Three hand-operated breakers hang on a standard 35 mm top-hat rail, and this part holds that rail 38 mm in front of a steel back sheet while cables pass behind it. The datum is the sheet's front face, at the row's centre. The rail is 380 long with a 27 mm wide crown, slotted along its middle every 25 mm from the centre. Twelve vertical cables, 9 mm thick, run between x -153 and 153 with their middles 5.3 from the sheet, and should stay about 8 mm from any steel edge. Two plastic cable guides, above and below, are fixed at x 0 and ±140, 25.8 from the sheet. M5 studs stand on the sheet at x ±179, 46 above and below centre; their nuts are turned from the front. The row must be adjustable by about 1 mm to suit a window. A hand may push 150 N up or down, 81 in front of the rail's seat. Indoors, 500 a year.

The cables need a clear way right under the load, so this is a bridge: a hat section in 2 mm galvanised steel, punched and folded, 384 long with a 60 mm crown. Openings 332 long and 18 high cut each side down to two 26 mm legs. The cables' front surface is at 9.8, so the steel edge stays 8.2 away. The 20 mm lip left above stiffens the span and carries the guides.

The hand's moment at the feet is 150 N × 119 mm = 17.8 N m. Over studs 92 apart that is about 190 N on a pair. The feet reach out to 57 from centre, so the nuts stand clear of the crown.

Foot holes of 7 on M5 studs give 1 mm of adjustment each way. Five M5 screws hold the rail, at every third slot. Two millimetres is little thread, so their holes have drawn collars 1.5 deep, for 3.5 in all.

The model, in OpenSCAD:

```openscad
// Rail bracket.

$fn = 96;

T = 1.2;  // the back sheet; all sheet is bent to an inside radius of one thickness
FIX_X = 179;  // columns of studs in the back sheet
RIVET_HOLE = 4.1;
RAIL_PITCH = 25;
RAIL_SCREW = 5;
RAIL_SCREW_XS = [for (i = [-2:2]) 3 * i * RAIL_PITCH];  // at every third slot
BRACKET_L = 384;
BRACKET_CROWN = 60;
BRACKET_SPAN = 114;
BRACKET_D = 38;
BRACKET_T = 2;
BRACKET_LEG = 26;
BRACKET_LIP = 20;
BRACKET_R = 4;
COLLAR_H = 1.5;  // drawn and tapped for the rail's screws
BRACKET_STUD_H = 46;  // the play takes up four bends, and sets the row to the window
FOOT_HOLE = 7;
GUIDE_RIVET_XS = [-140, 0, 140];
GUIDE_RIVET_OUT = 27;  // from the back sheet's rear face

eps = 0.01;

web = BRACKET_CROWN / 2;
foot = BRACKET_SPAN / 2;

// The corners of a symmetric section, from its right half.
function mirrored(half) = concat(
    [for (i = [len(half) - 1:-1:0]) [-half[i][0], half[i][1]]],
    half
);

function reversed(points) = [for (i = [len(points) - 1:-1:0]) points[i]];

// A quarter turn about a centre, as points.
function bend(centre, r, start, end, steps = $fn / 4) = [
    for (i = [0:steps])
        let (a = start + (end - start) * i / steps)
            centre + r * [cos(a), sin(a)]
];

// One face of the sheet, from the crown to the edge of the right foot.
function face(crown_r, foot_r) = concat(
    bend([web - 2 * BRACKET_T, BRACKET_D - 2 * BRACKET_T], crown_r, 90, 0),
    bend([web + BRACKET_T, 2 * BRACKET_T], foot_r, 180, 270),
    [[foot, 2 * BRACKET_T - foot_r]]
);

module section() {
    // the bends, inside and outside
    upper = mirrored(face(2 * BRACKET_T, BRACKET_T));
    lower = mirrored(face(BRACKET_T, 2 * BRACKET_T));
    polygon(concat(upper, reversed(lower)));
}

// the cables' way, which leaves a stiffening lip
module cables() {
    rotate([90, 0, 0])
        linear_extrude(BRACKET_SPAN + 2 * eps, center = true)
            offset(r = BRACKET_R)
                square([
                    BRACKET_L - 2 * BRACKET_LEG - 2 * BRACKET_R,
                    2 * (BRACKET_D - BRACKET_LIP) - 2 * BRACKET_R
                ], center = true);
}

// What rounds off a foot's corner at the origin, the foot lying towards -x and -y.
module corner_cut() {
    translate([-BRACKET_R, -BRACKET_R, -eps])
        linear_extrude(BRACKET_T + 2 * eps)
            difference() {
                square(BRACKET_R + eps);
                circle(r = BRACKET_R);
            }
}

module foot_corners() {
    for (sx = [-1, 1], sy = [-1, 1], end = [-1, 1])
        translate([
            sx * (BRACKET_L - BRACKET_LEG) / 2 + end * BRACKET_LEG / 2,
            sy * foot,
            0
        ])
            scale([end, sy, 1])
                corner_cut();
}

module bracket() {
    difference() {
        rotate([90, 0, 90])
            linear_extrude(BRACKET_L, center = true)
                section();
        cables();
        foot_corners();
    }
}

module stud_holes() {
    for (x = [-FIX_X, FIX_X], y = [-BRACKET_STUD_H, BRACKET_STUD_H])
        translate([x, y, 0])
            cylinder(d = FOOT_HOLE, h = 2 * BRACKET_D, center = true);
}

module collars() {
    for (x = RAIL_SCREW_XS)
        translate([x, 0, BRACKET_D - BRACKET_T - COLLAR_H])
            cylinder(d = RAIL_SCREW + BRACKET_T, h = COLLAR_H + eps);
}

module screw_holes() {
    for (x = RAIL_SCREW_XS)
        translate([x, 0, 0])
            cylinder(d = RAIL_SCREW, h = 2 * BRACKET_D);
}

module rivet_holes() {
    for (x = GUIDE_RIVET_XS)
        translate([x, 0, GUIDE_RIVET_OUT - T])
            rotate([90, 0, 0])
                cylinder(d = RIVET_HOLE, h = BRACKET_SPAN, center = true);
}

difference() {
    union() {
        difference() {
            bracket();
            stud_holes();
        }
        collars();
    }
    screw_holes();
    rivet_holes();
}
```
